On each side of a tracked carrier the drive shaft runs in two flange bearing units on separate plates, and the two must line up. This part centres the inner unit on its plate.

From the plate's mounting face: the plate is 4 mm thick steel, with a laser-cut hole of 44.3 mm round the shaft's axis. The bearing unit lies flat on the same face. It has a machined recess, 50.8 mm across and 2 mm deep. Two M10 bolts in 12 mm holes hold the unit and carry its load by friction, so your part only locates. It must not keep the unit off the plate. A 20 mm shaft turns through the middle.

It sits inside the hull, in damp air. 200 a year.

With 12 mm holes on M10 bolts the bearing unit could sit 1 mm off centre. A stepped ring removes that freedom. One step is 44 mm across and 3 mm long and enters the plate, with 0.3 mm of play for the laser's tolerance. The other is 50.75 mm across and fills the machined recess to 0.05 mm. It is 1.8 mm high against the recess's 2 mm, so the unit still seats on the plate.

What matters is that both steps share one axis, so they are turned in one chucking before parting off. The bore is 36 mm. It clears the shaft by 8 mm all round and leaves a 4 mm wall at the smaller step.

The ring carries no running load, so free-cutting steel will do, zinc plated against the damp. Chamfers of 0.5 mm lead each step into its seat.

The model, in CadQuery:

```python
"""Centring ring."""

import cadquery as cq

RECESS_PLAY = 0.05
FLANGE_RECESS = (50.8, 2)
SPIGOT = (FLANGE_RECESS[0] - RECESS_PLAY, FLANGE_RECESS[1] - 0.2)
CARRIER_PILOT = (44, 3)
CENTRING_BORE = 36


def centring_section():
    """Outside of the ring that centres the inner flange unit, from its pilot's end; z = 0 bears on the motor plate."""
    (pilot, deep), (spigot, high) = ((d / 2, length) for d, length in (CARRIER_PILOT, SPIGOT))
    return [(pilot - 0.5, deep), (pilot, deep - 0.5), (pilot, 0), (spigot, 0), (spigot, 0.5 - high), (spigot - 0.5, -high)]


outside = centring_section()
result = (
    cq.Workplane("XZ")
    .polyline([(CENTRING_BORE / 2, outside[0][1]), *outside, (CENTRING_BORE / 2, outside[-1][1])])
    .close()
    .revolve(360, (0, 0), (0, 1))
)
```
